Each of a robot's two camera pods needs a roof against drips and the glare of ceiling lamps. Measured from the pod's middle, the pod is 96 mm wide with R10 upper corners, its top is 44 mm up, and its ends are 63 mm ahead and behind. Two spacers, 4 mm high, stand on the top over M3 threads, 35 mm ahead and behind. On one flank a hub 44 mm across, centred on the pod's middle, sticks out 10 mm, and the head's wall beyond it is 11 mm from the pod. On one pod a wiper reaches 70 mm ahead. The roof tilts with the pod by 93° each way. 200 a year, all alike.

A bent sheet is enough for a roof that carries only itself: 2 mm 5052, laser cut, with two skirts bent down, then powder coated. Two hundred a year need no press tool.

The top rests on the spacers, so air passes between roof and pod. Inside, the hood is 101 mm wide, 2.5 mm clear of each flank, and its R11 bends follow the pod's corners. At 105 mm outside it stays 6.5 mm off the head's wall.

The skirts end 23 mm above the pod's middle. The hub reaches up to 22, so they can't be longer on that side, and both are the same so that one hood fits either pod.

The front edge is 72 mm out, which covers the wiper by 2 mm and stands 9 mm ahead of the window. The rear edge is at 76 mm. The skirts' lower corners are rounded to R6.

CAD program (FreeCAD, mm):

```python
"""Hood."""

import FreeCAD as App
import Part
from FreeCAD import Vector

CLEAR = {1.6: 1.8, 3: 3.4, 4: 4.5, 5: 5.5, 6: 6.6, 8: 9}
SKIN_T = 2
HOOD_W, HOOD_Y, HOOD_TOP, HOOD_SKIRT, HOOD_R, HOOD_SCREW = 105, (-72, 76), 50, 23, 11, 35


def block(w, y0, y1, z0, z1, r):
    """Block centred on x = 0, its two long top edges rounded at radius r."""
    box = Part.makeBox(w, y1 - y0, z1 - z0, Vector(-w / 2, y0, z0))
    edges = [e for e in box.Edges
             if abs(e.CenterOfMass.z - z1) < 0.01 and abs(e.CenterOfMass.x) > 1]
    return box.makeFillet(r, edges)


outer = block(HOOD_W, HOOD_Y[0], HOOD_Y[1], HOOD_SKIRT, HOOD_TOP, HOOD_R + SKIN_T)
inner = block(HOOD_W - 2 * SKIN_T, HOOD_Y[0] - 1, HOOD_Y[1] + 1,
              HOOD_SKIRT - 1, HOOD_TOP - SKIN_T, HOOD_R)
hood = outer.cut(inner)

corners = [e for e in hood.Edges
           if abs(e.CenterOfMass.z - HOOD_SKIRT) < 0.01 and abs(e.Length - SKIN_T) < 0.01]
hood = hood.makeFillet(6, corners)

for y in (-HOOD_SCREW, HOOD_SCREW):
    hood = hood.cut(Part.makeCylinder(CLEAR[3] / 2, HOOD_TOP + 1, Vector(0, y, 0)))

result = hood
Part.show(result)
```
